A lift-off motor turns a stirrer through a closed steel dome, and this part carries the driving magnets round the dome. Heights are from the flange at the dome's foot: the dome is 33 mm across and 20 mm high, and the driven magnets inside it lie from 0.5 to 15.5 mm. The motor's 8 mm shaft comes down to 23 mm, with a flat 3.5 mm from its axis up to 40 mm. The housing round it all is 67.5 mm across, with its ceiling at 43 mm and a 5 mm hole in its side at 32 mm, through which the part is fastened to the shaft. Four block magnets, 6 mm thick, 12 mm wide and 15 mm high, must face the dome as closely as is safe. The coupling slips at 0.23 N m and turns at up to 500 rpm, in dry air; 300 a year.

The cup must not lead the magnets' field past the dome, so it is aluminium 6061-T6, turned, with milled pockets, and anodised.

The bore is 36 mm, 1.5 mm clear of the dome. Set 1 mm above the flange, the 21 mm deep cup clears the dome's top by 2 mm. Four pockets open downward, 15.5 mm deep. Only 1 mm of aluminium remains between each pocket and the bore, which keeps the magnets close.

Each pocket is a 6.35 mm slot with round ends, long enough for the square corners of a 12 mm magnet, so one cutter makes it. Glue is enough to hold the magnets. At 500 rpm each 8 g block pulls outward with 0.5 N, which the pocket's outer wall takes; the glue only keeps the block from being drawn out of the open end. Steel under the bare cup would draw a neodymium block with about 1.3² / (2 x 4π x 10⁻⁷) x 72 x 10⁻⁶ = 48 N, even if its full 1.3 T went through its 12 x 6 mm end. Over the two broad faces, 2 x 12 x 15 = 360 mm², that is 0.13 MPa, and epoxy holds several.

The outside is 59.5 mm, 4 mm clear of the housing. A 20 mm neck takes the shaft and, level with the hole in the housing's side, an M4 set screw on its flat, which carries 0.23 / 0.0035 = 66 N.

The model, in build123d:

```python
"""Drive cup. Heights are from its open rim, which lies 1 mm above the flange at the dome's foot."""

from math import radians, tan
from types import SimpleNamespace
from build123d import *

X = (1, 0, 0)
Y = (0, 1, 0)
Z = (0, 0, 1)
NX = (-1, 0, 0)
M4 = (4, 0.7)
DOME_D = 33
MAGNET_DEPTH = 15.5
CUP_MAGNET = SimpleNamespace(size=(6, 12), r=22.2, slot=6.35, run=10.2)


def facing(at, way, across=None):
    """The place whose z axis points along way."""
    return Plane(origin=at, x_dir=across or (Y if abs(way[0]) > 0.99 else X if abs(way[0]) < 0.01 else Z), z_dir=way).location


def outline(*points, blend=fillet):
    """A face from corners (u, v) or (u, v, radius)."""
    with BuildSketch() as shape:
        Polygon(*[p[:2] for p in points], align=None)
        for u, v, size in (p for p in points if len(p) == 3 and p[2]):
            blend(shape.vertices().sort_by_distance((u, v, 0))[0], size)
    return shape.sketch


def turned(*points):
    """Revolves corners (diameter, z) or (diameter, z, chamfer) about z."""
    revolve(Plane.XZ * outline(*[(p[0] / 2, *p[1:]) for p in points], blend=chamfer), Axis.Z)


def hole(at, way, d, depth, **more):
    """A drilled hole; flat: a flat floor, ream: a fit, sink: the diameter of a countersink."""
    return dict(at=at, way=way, d=d, depth=depth, **more)


def tapped(at, way, thread, length, depth, **more):
    return hole(at, way, round(thread[0] - thread[1], 1), depth, thread=thread, length=length, **more)


def drilled(holes):
    cuts = []
    for h in holes:
        r, depth = h["d"] / 2, h["depth"]
        side = [(r, depth), (0, depth + (0 if h.get("flat") else r / tan(radians(59))))]
        if "thread" in h:
            major, length = h["thread"][0] / 2, h["length"]
            side = [(major, 0), (major, length), (r, length), *side]
        else:
            side = [(h["sink"] / 2, 0), (r, h["sink"] / 2 - r), *side] if "sink" in h else [(r, 0), *side]
        cuts.append(facing(h["at"], h["way"]) * Solid.revolve((Plane.XZ * outline((0, 0), *side)).face(), 360, Axis.Z))
    add(cuts, mode=Mode.SUBTRACT)


CUP_DEPTH = 21
MAGNET_ANGLES = (45, 135, 225, 315)
CUP_HOLES = [tapped((10, 0, 31), NX, M4, 7.5, 9)]


def magnet_slots(magnet, z, depth):
    with BuildSketch(Plane.XY.offset(z)) as slots, PolarLocations(magnet.r, 4, MAGNET_ANGLES[0]):
        SlotCenterToCenter(magnet.run, magnet.slot, rotation=90)
    extrude(slots.sketch, depth, mode=Mode.SUBTRACT)


with BuildPart() as cup:  # carries the driving magnets round the steel dome
    turned((DOME_D + 3, 0), (59.5, 0, 0.5), (59.5, 25, 1), (20, 25), (20, 37, 0.5), (8, 37), (8, CUP_DEPTH), (DOME_D + 3, CUP_DEPTH))
    magnet_slots(CUP_MAGNET, 0, MAGNET_DEPTH)
    drilled(CUP_HOLES)

result = cup.part
```
